Design the removable arm that carries one levelling foot of a camera robot's pedestal. The crew takes it off for doorways and carries it by hand.

Measure from the socket's front face and from the floor. The socket's pocket is 57 mm wide, 92.5 high and 54.5 deep, with 8.5 mm corners and its roof at 146 mm. A 12 mm cross pin passes 19 mm behind the face at height 108. An M12 screw comes down through the roof 30 mm behind the face, reaches 18 mm below the roof and is tightened to 35 kN; the joint must have no play.

The foot's M16 spindle stands 180 mm in front of the face. It pushes with 4 kN or pulls with 2.5 kN. Stay above 54 mm, so that the foot can be raised, and below 150 mm at the spindle, for its locking collar. Floor anchors are drilled from above 48 mm to each side of the spindle; stay within 35 mm of the centre line. 240 a year.

It is carried by hand, so I mill it from 7075: about 2.7 kg, where steel would be over 7. The alloy is strong enough for an M12 thread at 35 kN, but a steel screw that is tightened so hard at every set-up wears a bare aluminium thread. So this hole is drilled 12.5 mm and tapped 21 mm deep for a stainless wire thread insert M12 × 18. The insert is set 1 mm below the face, and the screw grips 17 mm of it.

The tongue is 56 × 92 mm, half a millimetre free at each side, and the screw draws it flat against the socket's roof. The pin's hole is 15 mm wide for a 12 mm pin, so the pin can't keep the tongue from seating; it only stops it sliding out.

In front of the socket the top falls from 158 to 124 mm, which leaves room for the collar and a 70 mm thread for the spindle. A pocket 40 mm wide lightens the middle and leaves 8 mm sides over a solid 46 mm floor. At the foot of the slope, 124 mm from the spindle, 4 kN gives about 24 MPa. The end is round, and the 56 mm width leaves the anchors open to a drill.

CAD program (build123d, mm):

```python
"""Outrigger. z = 0 is the floor; the socket's front face lies at x = 10, and the spindle in front of it at x = 190."""

from typing import NamedTuple
from build123d import *

X, Y, Z = Vector(1, 0, 0), Vector(0, 1, 0), Vector(0, 0, 1)
UP = (Align.CENTER, Align.CENTER, Align.MIN)
PITCH = {2.5: 0.45, 3: 0.5, 4: 0.7, 5: 0.8, 6: 1, 8: 1.25, 10: 1.5, 12: 1.75, 16: 2, 20: 2.5}


class Holes(NamedTuple):
    """Like holes. at: their mouths; way: out of the metal; seat: diameter and height of a counterbore above the mouth."""
    at: list
    way: Vector
    d: float
    deep: float
    kind: str = "drill"  # drill, tap or ream
    through: bool = True
    seat: tuple = ()
    fine: float = 0  # pitch of a fine thread
    lead: float = 1  # how much deeper than the reamer the drill goes
    sink: float = 0  # diameter of a 90 degree countersink

    @property
    def pitch(self):
        return self.fine or PITCH[self.d]

    @property
    def pilot(self):
        """Diameter and full depth of the drill that goes first."""
        if self.kind == "tap":
            return round(self.d - self.pitch + 0.01, 1), self.deep + 2.5 * self.pitch
        if self.kind == "ream":
            return round(self.d - (0.2 if self.d <= 13 else 0.5), 1), self.deep + self.lead
        return self.d, self.deep


def tapped(at, way, size, deep, through=False, **more):
    return Holes(at, way, size, deep, "tap", through, **more)


OUTRIGGER_REACH = 190
HOUSING_FRONT = 10
HOUSING_TOP = 158
HOUSING_WALL = 12
OUTRIGGER_W, OUTRIGGER_BACK, OUTRIGGER_LOW, OUTRIGGER_TOP, OUTRIGGER_TOE = 56, -44, 54, HOUSING_TOP, 124
OUTRIGGER_SLOPE = (34, 66)  # where the top falls to the toe
PIN_AT = (-9, 108)


def outline(points, on=Plane.XY, radius=0):
    face = Face(Wire.make_polygon([Vector(*p) for p in points]))
    return on * (face.fillet_2d(radius, face.vertices()) if radius else face)


def pad(width, height, radius, on=Plane.XY, at=(0, 0)):
    return outline([(at[0] + u * width / 2, at[1] + v * height / 2) for u, v in ((-1, -1), (1, -1), (1, 1), (-1, 1))], on, radius)


def disc(d, z0, z1, on=Plane.XY, at=(0, 0), mode=Mode.ADD):
    with Locations(on.location * Pos(*at, min(z0, z1))):
        Cylinder(d / 2, abs(z1 - z0), align=UP, mode=mode)


def block(x0, x1, y0, y1, z0, z1, mode=Mode.ADD):
    with Locations(((x0 + x1) / 2, (y0 + y1) / 2, (z0 + z1) / 2)):
        Box(abs(x1 - x0), abs(y1 - y0), abs(z1 - z0), mode=mode)


def drill(*patterns):
    for holes in patterns:
        r, (pilot, reach) = holes.d / 2, holes.pilot
        top = [(0, holes.seat[1]), (holes.seat[0] / 2, holes.seat[1]), (holes.seat[0] / 2, 0)] if holes.seat else [(0, 0)]
        end = [(0, -holes.deep)] if holes.through else [(pilot / 2, -holes.deep), (pilot / 2, -reach), (0, -reach - 0.3 * pilot)]
        mouth = [(holes.sink / 2, 0), (r, r - holes.sink / 2)] if holes.sink else [(r, 0)]
        cutter = Solid.revolve(outline(list(dict.fromkeys([*top, *mouth, (r, -holes.deep), *end])), Plane.XZ), 360, Axis.Z)
        add([Plane(p, z_dir=holes.way) * cutter for p in holes.at], mode=Mode.SUBTRACT)


def at_x(x):
    return Plane.YZ.offset(x)


def at_y(y):
    return Plane.XZ.offset(-y)


def at_z(z):
    return Plane.XY.offset(z)


TONGUE_TOP = HOUSING_TOP - HOUSING_WALL
TONGUE_END = HOUSING_FRONT + 1
CLAMP_SCREW = (12, 30)
CLAMP_AT = -20
INSERT_TAP = 14.27  # the clamp screw turns in a stainless wire thread insert M12 x 18, set 1 below the face


def tongue_section(x=TONGUE_END, play=0):
    low = OUTRIGGER_LOW - play
    return pad(OUTRIGGER_W + 2 * play, TONGUE_TOP - low, 9 - play, at_x(x), (0, (TONGUE_TOP + low) / 2))


FOOT_THREAD, TONGUE_HOLE = 16, 15  # wide, so that the tongue can seat; the pin only keeps it from sliding out
POCKET_X = (26, OUTRIGGER_REACH - 26)
OUTRIGGER_HOLES = dict(pin=Holes([(PIN_AT[0], OUTRIGGER_W / 2, PIN_AT[1])], Y, TONGUE_HOLE, OUTRIGGER_W),
                       foot=tapped([(OUTRIGGER_REACH, 0, OUTRIGGER_TOE)], Z, FOOT_THREAD, OUTRIGGER_TOE - OUTRIGGER_LOW, True),
                       clamp=tapped([(CLAMP_AT, 0, TONGUE_TOP)], Z, INSERT_TAP, 21, fine=PITCH[CLAMP_SCREW[0]]),
                       vent=Holes([(OUTRIGGER_BACK, 0, PIN_AT[1])], -X, 10, POCKET_X[0] - OUTRIGGER_BACK))


def outrigger_pocket():
    return pad(POCKET_X[1] - POCKET_X[0], OUTRIGGER_W - 16, 10.5, at_z(OUTRIGGER_TOE - 24), (sum(POCKET_X) / 2, 0))


def outrigger_step(y):
    """What is cut away above the toe."""
    (x0, x1), rise = OUTRIGGER_SLOPE, OUTRIGGER_TOP - OUTRIGGER_TOE
    far, high = OUTRIGGER_REACH + OUTRIGGER_W / 2 + 12, OUTRIGGER_TOP + rise / 2
    return outline([(x0 - (x1 - x0) / 2, high), (x1, OUTRIGGER_TOE), (far, OUTRIGGER_TOE), (far, high)], at_y(y), 11)


half = OUTRIGGER_W / 2
with BuildPart() as arm:
    block(TONGUE_END, OUTRIGGER_REACH, -half, half, OUTRIGGER_LOW, OUTRIGGER_TOP)
    extrude(tongue_section(), TONGUE_END - OUTRIGGER_BACK, dir=-X)
    disc(OUTRIGGER_W, OUTRIGGER_LOW, OUTRIGGER_TOE, at=(OUTRIGGER_REACH, 0))
    extrude(outrigger_step(0), half, both=True, mode=Mode.SUBTRACT)
    extrude(outrigger_pocket(), 80, dir=Z, mode=Mode.SUBTRACT)
    drill(*OUTRIGGER_HOLES.values())

result = arm.part
```
